A worm gearbox rides on the trolley's driven axle. Something has to stop it from turning with the axle, and that is your part.

Origin: the axle centre; y horizontal, z up. The gearbox face has four M8 threads on a 95 mm circle, at 45° to the axes. A 35 mm axle passes through its centre, and the 50 mm hollow shaft stands almost level with the face.

A frame beam's flat side lies parallel to that face, from z = 67.6 upward to 227.6. It has three M8 threads at y = −45, 0 and 45, z = 160, in an 8 mm wall. The gearbox can be set 5 to 10 mm away from the beam's side. Keep above z = −80.

Peak torque is 260 N·m, both ways. Dusty hall, adhesive drips. 12 a year.

A flat plate can lie between the gearbox face and the beam's side, so no bracket or fold is needed. It is laser-cut from 6 mm S235 and zinc-plated against the drips.

The outline is 140 wide and runs from z = −65 to 185, with 15 mm corners. A 60 mm opening clears the 50 mm hollow shaft. Four 9 mm holes match the gearbox, and three more match the beam.

Even if the three upper screws take the whole torque as a couple, the outer two see 260 / 0.09 = 2.9 kN each. The plate's section through those holes has a modulus of 16.5 cm³, so 260 N·m bends it to 16 MPa. With 6 mm of plate, an M8 × 16 screw still fills the beam's 8 mm wall.

CAD program (build123d, mm):

```python
"""Torque plate, drawn lying flat: x is the brief's y, y is the brief's z, and z runs from the beam's side to the gearbox."""

import math
from build123d import *

CLEAR = {4: 4.5, 5: 5.5, 6: 6.6, 8: 9, 10: 11, 12: 13.5, 16: 17.5}  # ISO 273, medium


def grid(us, vs):
    return [(u, v) for u in us for v in vs]


def pair(half, middle=0):
    return middle - half, middle + half


def polar(radius, angle):
    return radius * math.cos(math.radians(angle)), radius * math.sin(math.radians(angle))


def ring(circle_d, count, start=0):
    return [polar(circle_d / 2, start + 360 * k / count) for k in range(count)]


WORM_FACE_PCD = 95
TORQUE_T, TORQUE_W, TORQUE_Z, TORQUE_BORE = 6, 140, (-65, 185), 60
TORQUE_SPOTS = grid((-45, 0, 45), [160])


def rectangle(us, vs, r=0, mode=Mode.ADD):
    with Locations((sum(us) / 2, sum(vs) / 2)):
        size = abs(us[1] - us[0]), abs(vs[1] - vs[0])
        RectangleRounded(*size, r, mode=mode) if r else Rectangle(*size, mode=mode)


def circles(spots, d, mode=Mode.SUBTRACT):
    with Locations(*spots):
        Circle(d / 2, mode=mode)


with BuildPart() as part:
    with BuildSketch():
        rectangle(pair(TORQUE_W / 2), TORQUE_Z, 15)
        circles([(0, 0)], TORQUE_BORE)
        circles(ring(WORM_FACE_PCD, 4, 45), CLEAR[8])
        circles(TORQUE_SPOTS, CLEAR[8])
    extrude(amount=TORQUE_T)

result = part.part
```
